In the ring finger of a prosthetic hand, the outer joint must bend along with the knuckle. This part couples them. It joins two parallel pins 47.2 mm apart, and the straight line between them is clear.

At the knuckle end it holds a pressed bronze bush, 3.2 mm outside, which turns on a fixed pin. At the other end it swings on a 2.2 mm steel pin inside a slit 1.7 mm wide. Gripping only ever pulls on it, with 840 N at most; a light spring keeps it taut otherwise. Damp and sweat reach it. We build 100 hands a year, each with one.

A part that is only pulled can be a plain flat strip. The slit allows 1.7 mm, so I take 1.5 mm strip and leave 0.1 mm on each side. A shank 2 mm wide has 3 mm² and carries 840 / 3 = 280 MPa. Soft stainless would yield at about that stress, so the strip is hard-rolled 301, which also stands sweat without a coating.

The eyes match the shank. The large one, 5.2 mm round a 3.2 mm bore, leaves 3 mm² beside the hole; the small one, 4.2 mm round 2.23 mm, leaves nearly the same. No section is much weaker than another. Radii of 3 mm blend the eyes into the shank.

The outline is laser-cut, which needs no tool at this volume. A laser's edge is too rough for a bearing, and the distance between the pins sets the finger's angle, so both holes are drilled and reamed in one jig.

The part in FreeCAD (millimetres):

```python
"""Ring rod."""

import math
import FreeCAD as App
import Part
from FreeCAD import Vector

RUN = 0.03  # a pin runs in a hole reamed this much over
ROD_L = {"index": 51.7, "middle": 52.2, "ring": 47.2, "little": 36.1}
ROD_T, ROD_W, ROD_EYES, ROD_FILLET = 1.5, 2, (2.6, 2.1), 3
PIN_D = 2.2
ROD_BUSH_D = 3.2


def neck(x, radius, side):
    """Start, middle and end of the upper fillet from an eye to the rod's edge."""
    reach = radius + ROD_FILLET
    rise = ROD_W / 2 + ROD_FILLET
    eye = Vector(x, 0, 0)
    to_centre = Vector(side * math.sqrt(reach**2 - rise**2), rise, 0)
    centre = eye + to_centre
    halfway = Vector(0, -1, 0) - to_centre * (1 / reach)
    halfway.normalize()
    return (
        eye + to_centre * (radius / reach),
        centre + halfway * ROD_FILLET,
        Vector(centre.x, ROD_W / 2, 0),
    )


def below(points):
    return [Vector(p.x, -p.y, 0) for p in points]


def drill(shape, d, start, end, x=0):
    return shape.cut(Part.makeCylinder(d / 2, end - start, Vector(x, 0, start)))


finger = "ring"

length = ROD_L[finger]
near = neck(0, ROD_EYES[0], 1)
far = neck(length, ROD_EYES[1], -1)
near_low, far_low = below(near), below(far)

blank = Part.Wire([
    Part.Arc(near[0], near[1], near[2]).toShape(),
    Part.LineSegment(near[2], far[2]).toShape(),
    Part.Arc(far[2], far[1], far[0]).toShape(),
    Part.Arc(far[0], Vector(length + ROD_EYES[1], 0, 0), far_low[0]).toShape(),
    Part.Arc(far_low[0], far_low[1], far_low[2]).toShape(),
    Part.LineSegment(far_low[2], near_low[2]).toShape(),
    Part.Arc(near_low[2], near_low[1], near_low[0]).toShape(),
    Part.Arc(near_low[0], Vector(-ROD_EYES[0], 0, 0), near[0]).toShape(),
])
rod = Part.Face(blank).extrude(Vector(0, 0, ROD_T))
rod = drill(rod, ROD_BUSH_D, 0, ROD_T)
rod = drill(rod, PIN_D + RUN, 0, ROD_T, length)

result = rod
Part.show(result)
```
